This part hangs a 5.5 kg handling module and its 1 kg load on a machine's crossbar in a dry workshop; it may weigh 1.3 kg, and 20 are needed a year. Measured from the left end and the underside of the shelf that it carries, the bar's M8 threads lie behind it at 29.5 and 205.5 mm, 25 down; guard posts need M6 threads at 6.5 and 228.5, 13 and 124 down; and the shelf, flush in front, brings M5 screws at 20, 112.5 and 205 and 4 mm dowels at 45 and 180, all 6 mm behind the front face. Its front takes air gear on M3 screws at (18.5, 69), (44.5, 69), (117.5, 43), (201.5, 114.7) and (212.5, 87.3), and a block with M4 threads at (131.5, 11) and (131.5, 22), and nothing may stand out behind.

The guard posts' threads spread the plate to 235 x 137 mm, which leaves 6.5 mm beside their centres and 13 mm above and below. Thickness comes from the top edge, where the shelf's screws and dowels go in: 12 mm leaves 3.5 mm of wall on each side of an M5 thread and 4 mm beside a dowel. In aluminium that weighs about 1.0 kg; steel would weigh 3.0 kg and break the limit.

I mill it from 6061-T6 plate and anodise it with the fits masked. The M8 screws are countersunk from the front, so their heads lie flush. The M4 screws for the block come from behind and are countersunk too, as the back must lie flat on the bar. The M3 and M6 threads run right through. The M5 threads are 13 mm deep. The dowels are pressed in here, in holes reamed to 3.98 mm.

The model, in build123d:

```python
"""Mounting plate.

X runs from the left end, Y from the front face to the back, and Z up from the lower edge, so the shelf's underside is at Z = 137.
"""

import math
from build123d import *

G18 = 9.728  # ISO 228 G1/8
PITCH = {2: 0.4, 3: 0.5, 4: 0.7, 5: 0.8, 6: 1, 8: 1, G18: 0.907}  # 8 stands for the fine M8 x 1, which is not cut in this plate
TAP_DRILL = {2: 1.6, 3: 2.5, 4: 3.3, 5: 4.2, 6: 5, 8: 7, G18: 8.8}
CLEARANCE = {2: 2.2, 3: 3.4, 4: 4.5, 5: 5.5, 6: 6.6, 8: 9}  # ISO 273
COUNTERSINK = {2: 4.6, 4: 9.2, 8: 18}  # for ISO 10642
RUN_OUT = 3  # pitches of core hole under a blind thread
DOWEL_DEPTH, DOWEL_DRILL, REAMER_GAP = 7, 3.8, 0.5
DOWEL_TIGHT = 3.98
PLATE_L, PLATE_H, PLATE_R = 235, 137, 4
PLATE_T = 12
MACHINE_HOLES = [(PLATE_L / 2 + side * 88, 112) for side in (-1, 1)]  # ISO 10642 M8 into the machine
CORNER_HOLES = [(PLATE_L / 2 + i * 111, PLATE_H / 2 + k * 55.5) for i in (-1, 1) for k in (-1, 1)]
SHELF_L = 225
SHELF_SCREW_X = [SHELF_L / 2 + i * 92.5 for i in (-1, 0, 1)]
SHELF_DOWEL_X = [45, 180]
SHELF_THREAD = 13
VALVE_X = 9
VALVE_Z = 47
VALVE_SCREWS = [(9.5, 21), (35.5, 21)]
HOLDER_X = 123.5
HOLDER_Z = 96
HOLDER_L = 16
HOLDER_SCREW_Z = [19, 30]
REGULATOR_X = 114
REGULATOR_Z = 87
REGULATOR_SCREW = (3.5, 7)
EJECTOR_X = 198
EJECTOR_Z = 19
EJECTOR_L = 18
EJECTOR_H = 34
EJECTOR_SCREWS = [(3.5, 3.3), (EJECTOR_L - 3.5, EJECTOR_H - 3.3)]
DOWN = (Align.CENTER, Align.CENTER, Align.MAX)
PX = (1, 0, 0)
PY = (0, 1, 0)
MY = (0, -1, 0)
PZ = (0, 0, 1)


def facing(point, way, x_dir=None):
    """The place at point whose z axis looks along way."""
    return Location(Plane(origin=point, z_dir=way, x_dir=x_dir or (PY if abs(way[0]) > 0.9 else PX)))


def drilled(points, way, d, depth):
    with Locations(*[facing(p, way) for p in points]):
        Cylinder(d / 2, depth, align=DOWN, mode=Mode.SUBTRACT)


def core_depth(size, depth):
    return depth + RUN_OUT * PITCH[size]


def tapped(points, way, size, depth, through=False):
    drilled(points, way, size, depth)
    if not through:
        drilled(points, way, TAP_DRILL[size], core_depth(size, depth))


def dowel_holes(points, way, d):
    drilled(points, way, d, DOWEL_DEPTH)
    drilled(points, way, DOWEL_DRILL, DOWEL_DEPTH + REAMER_GAP)


def countersunk(points, way, size, depth):
    drilled(points, way, CLEARANCE[size], depth)
    coned(points, way, CLEARANCE[size], (COUNTERSINK[size] - CLEARANCE[size]) / 2)


def coned(points, way, d, depth, angle=45):
    with Locations(*[facing(p, way) for p in points]):
        Cone(d / 2, d / 2 + depth * math.tan(math.radians(angle)), depth, align=DOWN, mode=Mode.SUBTRACT)


PLATE_M3 = [*[(VALVE_X + x, VALVE_Z + z) for x, z in VALVE_SCREWS],
            (REGULATOR_X + REGULATOR_SCREW[0], REGULATOR_Z + REGULATOR_SCREW[1]),
            *[(EJECTOR_X + x, EJECTOR_Z + z) for x, z in EJECTOR_SCREWS]]
PLATE_M4 = [(HOLDER_X + HOLDER_L / 2, HOLDER_Z + z) for z in HOLDER_SCREW_Z]

with BuildPart() as plate:
    Box(PLATE_L, PLATE_T, PLATE_H, align=Align.MIN)
    fillet(plate.edges().filter_by(Axis.Y).group_by(Axis.Z)[0], PLATE_R)
    countersunk([(x, 0, z) for x, z in MACHINE_HOLES], MY, 8, PLATE_T)
    tapped([(x, 0, z) for x, z in CORNER_HOLES], MY, 6, PLATE_T, through=True)
    tapped([(x, 0, z) for x, z in PLATE_M3], MY, 3, PLATE_T, through=True)
    countersunk([(x, PLATE_T, z) for x, z in PLATE_M4], PY, 4, PLATE_T)
    tapped([(x, PLATE_T / 2, PLATE_H) for x in SHELF_SCREW_X], PZ, 5, SHELF_THREAD)
    dowel_holes([(x, PLATE_T / 2, PLATE_H) for x in SHELF_DOWEL_X], PZ, DOWEL_TIGHT)

result = plate.part
```
